When the door of an indoor distribution board is hung, a fitter pushes this pin up by hand through each of its three hinges. It passes two ears on the door, 41 mm over their outer faces, and the box's knuckles between them, all bored 5.3 mm and coated with 70 µm of powder; the door's turned edge stands 6 mm from the pin's axis, its face 8.5 mm, and once in place the pin may stand out 20 mm above and below the ears. The 7 kg door has its centre 250 mm from the hinge line and its outer hinges 746 mm apart, the pin must stay in yet be removable, and 6,000 are needed a year.

Strength decides little here: the door pulls its outer hinges sideways with 69 × 250 / 746 = 23 N, about 1 MPa over the pin's section. The 5 mm shank is set by the bores, which the powder narrows to 5.16 mm.

The head is at the bottom, so a clip above the upper ear carries only the pin's own weight. Its groove, 4 mm in diameter and 0.8 mm wide, starts 41.5 mm from the head. That leaves 0.5 mm between ear and groove, of which the powder takes 0.14 mm. The clip pulls off to free the pin.

The head is 8 mm in diameter, which covers the bore and clears the door's edge by 2 mm, and 12 mm long. Upset from 5 mm wire it would need about 30 mm, six diameters, which would buckle. So the pin starts as thicker C10C wire: the shank is extruded, the head upset and the groove rolled. It is zinc plated. A 0.5 mm chamfer helps the tip find each bore.

The part in CadQuery (millimetres):

```python
"""Hinge pin."""

import cadquery as cq

LEAF_H = 35
HINGE_PLAY = 2
PIN_D = 5
PIN_HEAD_D = 8
PIN_HEAD_L = 12
PIN_HEAD_R = 2
PIN_GROOVE_D, PIN_GROOVE_W = 4, 0.8  # for the DIN 6799 clip
CLEVIS_T = 2
CLEVIS_H = LEAF_H + HINGE_PLAY + 2 * CLEVIS_T
PIN_GROOVE = CLEVIS_H + 0.5
PIN_L = PIN_GROOVE + 2.8


r, head, top = PIN_D / 2, PIN_HEAD_D / 2, PIN_L
pin = (
    cq.Workplane("XZ")
    .moveTo(0, -PIN_HEAD_L)
    .lineTo(head - PIN_HEAD_R, -PIN_HEAD_L)
    .tangentArcPoint((head, -PIN_HEAD_L + PIN_HEAD_R), relative=False)
    .lineTo(head, 0)
    .lineTo(r, 0)
    .lineTo(r, PIN_GROOVE)
    .lineTo(PIN_GROOVE_D / 2, PIN_GROOVE)
    .lineTo(PIN_GROOVE_D / 2, PIN_GROOVE + PIN_GROOVE_W)
    .lineTo(r, PIN_GROOVE + PIN_GROOVE_W)
    .lineTo(r, top - 0.5)
    .lineTo(r - 0.5, top)
    .lineTo(0, top)
    .close()
    .revolve(360, (0, 0), (0, 1))
)

result = pin
```
